The hanging mast of a manipulator comes apart at one bolted joint. This is the upper half of that joint, at the lower end of a short tube, 150 mm square with 6 mm walls.

Datum: the mast's axis. The lower half is a 20 mm flange with clearance holes for four M16 screws at 105 mm radius, at 0, 90, 180 and 270°. The screws are 40 mm long and come from below. Two 10 mm dowels stand up from it at (−45, 103) and (45, −103) mm. A slide 127 mm square passes through the middle with the mast's rollers elsewhere, so it mustn't touch here. An air hose runs past outside, 129 mm from the axis at its nearest.

The joint carries 6.6 kN of weight. When the trolley hits its stops it also sees about 10 kN m of bending. 20 a year.

Bending sets the thickness. If the flange tips about its far edge, the most loaded screw pulls about 29 kN. It sits 30 mm outside the tube wall, so a strip of plate about 100 mm wide takes 870 N m. At 20 mm thick that is 130 MPa in S235; at 16 mm it would be over 200.

I laser-cut the flange from plate as a 250 mm disc, which leaves 4 mm to the hose. The screw holes are tapped M16 right through. The screws reach 20 mm into them, so nobody has to hold a nut above the joint.

The square opening is 140 mm, with 6.5 mm of air on each side of the slide. It is 2 mm wider than the inside of the tube, so the tube still lands on 5 mm of its 6 mm wall and is welded round the outside.

The dowel holes are 10.1 mm, an easy fit for a joint closed overhead.

CAD program (build123d, mm):

```python
"""Joint flange."""

from build123d import *

MAST_FLANGE_T = 20
JOINT_D, JOINT_BOLT_R, JOINT_HOLE, JOINT_DOWELS = 250, 105, (140, 140, 6), [(-45, 103), (45, -103)]

with BuildPart() as flange:
    with BuildSketch():
        Circle(JOINT_D / 2)
        RectangleRounded(*JOINT_HOLE, mode=Mode.SUBTRACT)
        with PolarLocations(JOINT_BOLT_R, 4):
            Circle(16 / 2, mode=Mode.SUBTRACT)
        with Locations(*JOINT_DOWELS):
            Circle(10.1 / 2, mode=Mode.SUBTRACT)
    extrude(amount=MAST_FLANGE_T)

result = flange.part
```
